Behind a robot's elbow rides a wire feeder. We need the left side frame that carries it, 1,000 a year. Datum is the elbow axis, x rearward, z up, in mm.

The elbow housing has a flat upright pad with M8 threads at x −120 and 0, z 120. Two cross bars, 24 wide and 6 thick, butt against the frame's inner face at x 105 and 290, with their tops at z 214; the feeder's case starts at z 222. At x 462 stands an upright plate that holds hoses, from z 144 to 196, and the frame must reach its front face. A cable bundle is tied to the frame near x 190, z 120.

The feeder weighs 5.5 kg. Allow for an uneven share: this side bears 5 kg at x 237, and the arm's jerks triple that. The hoses add 50 N at the rear end. Weld spatter, and hands near the edges.

All the joints lie in one upright plane, so the frame is a single flat profile of 6 mm S235, laser-cut. Bars and hose plate are welded to it.

A rail 32 mm high runs back from the two M8 screws. With 150 N at x 237 and the hoses' 50 N at x 462 it bends at the rear screw with 58,700 Nmm, about 59 MPa across the hole. Two uprights, some 25 mm wide, rise from the rail to the cross bars, joined by a 12 mm top strip. The window between them saves weight, and lets a cable tie pass round the rail at x 190.

At the bars, tabs rise to z 214, flush with their tops and 8 mm under the feeder. From the rear upright a 12 mm arm slopes down to the hose plate. With 50 N at its end it bears about 55 MPa at the root.

The edges are broken on the mill before welding, because hands and hoses meet them.

CAD program (CadQuery, mm):

```python
"""Near bracket: the left side frame, drawn lying flat. x is the brief's x, y is the brief's z, and z runs outward from the inner face."""

import cadquery as cq

ELBOW_RISE = 120
CLEAR = {3: 3.4, 4: 4.5, 5: 5.5, 6: 6.6, 8: 9, 10: 11, 12: 13.5, 16: 18.5}
PAD_SCREWS = (-120, 0)
RAIL_SHEET = 6
POSTS = (105, 290)
BRACKET_TOP = 214
BRACKET_END = 462

low, high, (front, rear) = ELBOW_RISE - 16, ELBOW_RISE + 16, POSTS

frame = (
    cq.Workplane("XY")
    .polyline([
        (PAD_SCREWS[0] - 12, low),
        (rear + 32, low),
        (rear + 14, BRACKET_TOP - 18),
        (BRACKET_END, BRACKET_TOP - 34),
        (BRACKET_END, BRACKET_TOP - 22),
        (rear + 12, BRACKET_TOP - 6),
        (rear + 12, BRACKET_TOP),
        (rear - 14, BRACKET_TOP),
        (rear - 14, BRACKET_TOP - 6),
        (front + 12, BRACKET_TOP - 6),
        (front + 12, BRACKET_TOP),
        (front - 14, BRACKET_TOP),
        (front, high),
        (PAD_SCREWS[0] - 12, high),
    ])
    .close()
    .extrude(RAIL_SHEET)
)
frame = frame.edges("|Z").edges("<X or <Y").fillet(3)

# inner corners where the posts meet the arms
for corner in ((rear + 14, BRACKET_TOP - 18), (front, high)):
    frame = (
        frame.edges("|Z")
        .edges(cq.selectors.NearestToPointSelector((*corner, RAIL_SHEET / 2)))
        .fillet(4)
    )

window = (
    cq.Workplane("XY")
    .polyline([
        (front + 25, high),
        (rear, high),
        (rear - 11, BRACKET_TOP - 18),
        (front + 14, BRACKET_TOP - 18),
    ])
    .close()
    .extrude(RAIL_SHEET)
    .edges("|Z")
    .fillet(4)
)

screw_holes = (
    cq.Workplane("XY")
    .pushPoints([(x, ELBOW_RISE) for x in PAD_SCREWS])
    .circle(CLEAR[8] / 2)
    .extrude(RAIL_SHEET)
)

result = frame.cut(window).cut(screw_holes)
```
